A small toy excavator that weighs about 225 g loaded needs feet that also hold its deck screws, 340,000 a year. Each foot sits against the deck's underside, centred under a 2.2 mm hole that can lie 2.5 mm from a plate's edge, and receives a 2 mm tapping screw that comes down from above and reaches 4.2 to 5 mm below the deck. Other parts hang 6.2 mm below the deck and must stay at least 3 mm clear of the table; the next foot's axis can be as near as 7.9 mm, and the table may be wet.

Parts that hang down 6.2 mm and need 3 mm of air call for at least 9.2 mm, so the foot is 10 mm high. It is an ABS injection moulding, and the screw cuts its own thread in a 1.6 mm bore, so no nut is needed. The bore runs right through, with a chamfer at the top to start the screw.

The top is 4.6 mm across. Its radius of 2.3 mm stays within the 2.5 mm to the plate's edge, so a foot at a seam doesn't touch the next plate, and it leaves 1.5 mm of wall round the bore.

Lower down the foot swells to 6 mm, which still leaves 1.9 mm to the closest neighbour. The mould parts at this belly, and the shape narrows from there both ways, so it releases without slides.

The model, in build123d:

```python
"""Foot."""

from build123d import *

PILOT_HOLE = 1.6  # a tapping screw cuts its thread in it
LEAD_IN = 0.3
FOOT_H, FOOT_D, FOOT_TOP_D, FOOT_NECK_D, FOOT_SOLE_D = 10, 6, 4.6, 4.8, 4
FOOT_BELLY_Z, FOOT_NECK_Z = 2.5, 5.5

bore, belly, neck = PILOT_HOLE / 2, (FOOT_D / 2, FOOT_BELLY_Z), (FOOT_NECK_D / 2, FOOT_NECK_Z)
with BuildPart() as foot:
    with BuildSketch(Plane.XZ):
        with BuildLine():
            Polyline(neck, (FOOT_TOP_D / 2, FOOT_H), (bore + LEAD_IN, FOOT_H), (bore, FOOT_H - LEAD_IN), (bore, 0), (FOOT_SOLE_D / 2, 0))
            TangentArc(belly, (FOOT_SOLE_D / 2, 0), tangent=(0, -1))
            TangentArc(belly, neck, tangent=(0, 1))
        make_face()
    revolve(axis=Axis.Z)

result = foot.part
```
